A slide table takes one plug at a time from a track to a soldering iron, 40 forward. This part holds the plug. Origin: the plug's middle, on the table's top; x along the row, y to the rear.

- Plug: 12 in x, 26 in y, 4.5 high, with a steel shell. Its front 7 is a tongue that iron and wire presser reach from above with 95 N; the presser is 18 wide.
- The track ends at x = -6.4, its floor at height 5. The pusher seats the plug toward +x with up to 13 N.
- While the table is forward, the next plug must stay on the track.
- A cover with a spring plunger lies at height 10, M3 at (15, 2) and (15, 19).
- Table: M3 threads at x = 0 and 20, y = 30 and 48; 4 mm dowel holes at (0, 39), round, and (20, 39), oblong in x.
- Solder splashes; 200 a year.

Steel shells scrape across this part in every cycle next to a hot iron, so I mill it from C45 and blacken it.

The floor is at 4.8, 0.2 below the track's, so a plug steps down and never catches. A wall at x = 6 stops it, and a rear wall at y = 13.3 leaves 0.3 behind it. Between the two walls I leave a 5 mm gap: the cutter runs through, and no corner radius keeps the shell from seating. The side wall starts at y = -6, in line with the shell, so iron and presser have the tongue to themselves.

The body runs back to y = 54.3. With the table 40 forward, its flank at x = -6 then covers the track's whole mouth and holds the row back. The flank's front corner is chamfered 1 x 2. Four counterbored M3 screws and two pressed dowels fix it to the table.

CAD program (CadQuery, mm):

```python
"""Nest."""

import cadquery as cq

CLEAR = {3: 3.4, 4: 4.5, 5: 5.5, 6: 6.6, 8: 9, 10: 11, 12: 13.5}
SINK = {3: 6, 4: 7.6, 5: 9.5, 6: 11}
DOWEL_PRESS = 3.98
LEAD_IN = 0.5

PLUG_W = 12
PLUG_LENGTH = 26
TONGUE_LENGTH = 7
CHANNEL_W = PLUG_LENGTH + 0.6
SOLDER_X = 119
TRACK_Y = 108
TRACK_H = 25
TABLE_AT, TABLE_SIZE, NEST_STROKE = (SOLDER_X + 10, 102), (32, 80, 20), 40  # 6 mm bore air slide table
TABLE_HOLES = [(x, y) for x in (-10, 10) for y in (36, 54)]
NEST_DOWELS = [(-10, 45), (10, 45)]
NEST_X = (-PLUG_W / 2, 24)
NEST_H = 10
NEST_COVER_SCREWS = [(15, 2), (15, 19)]
NEST_FLOOR = TRACK_H - 0.2

floor, front, shell, rear = NEST_FLOOR - TABLE_SIZE[2], -PLUG_LENGTH / 2, TONGUE_LENGTH - PLUG_LENGTH / 2, CHANNEL_W / 2
(left, right), end = NEST_X, rear + NEST_STROKE + 1

# The table's middle, seen from the nest
table_x, table_y = TABLE_AT[0] - SOLDER_X, TABLE_AT[1] - TRACK_Y

base = cq.Workplane("XY", origin=(left, front, 0)).box(right - left, end - front, floor, centered=False)
back = (
    cq.Workplane("XY", origin=(0, 0, floor))
    .polyline([(left + 1, rear), (right, rear), (right, end), (left, end), (left, rear + 2)])
    .close()
    .extrude(NEST_H - floor)
)  # its left flank holds back the queue
stop = cq.Workplane("XY", origin=(PLUG_W / 2, shell, floor)).box(
    right - PLUG_W / 2, rear - 5 - shell, NEST_H - floor, centered=False
)

top = cq.Workplane("XY", origin=(0, 0, NEST_H))
underside = cq.Workplane("YX")  # local x runs along y, local y along x

nest = (
    base.union(back)
    .union(stop)
    .copyWorkplane(top)
    .pushPoints([(table_x + x, table_y + y) for x, y in TABLE_HOLES])
    .cboreHole(CLEAR[3], SINK[3], 3.5)
    .copyWorkplane(underside)
    .pushPoints([(table_y + y, table_x + x) for x, y in NEST_DOWELS])
    .cskHole(DOWEL_PRESS, DOWEL_PRESS + 2 * LEAD_IN, 90)
    .copyWorkplane(top)
    .pushPoints(NEST_COVER_SCREWS)
    .hole(3)
)

result = nest
```
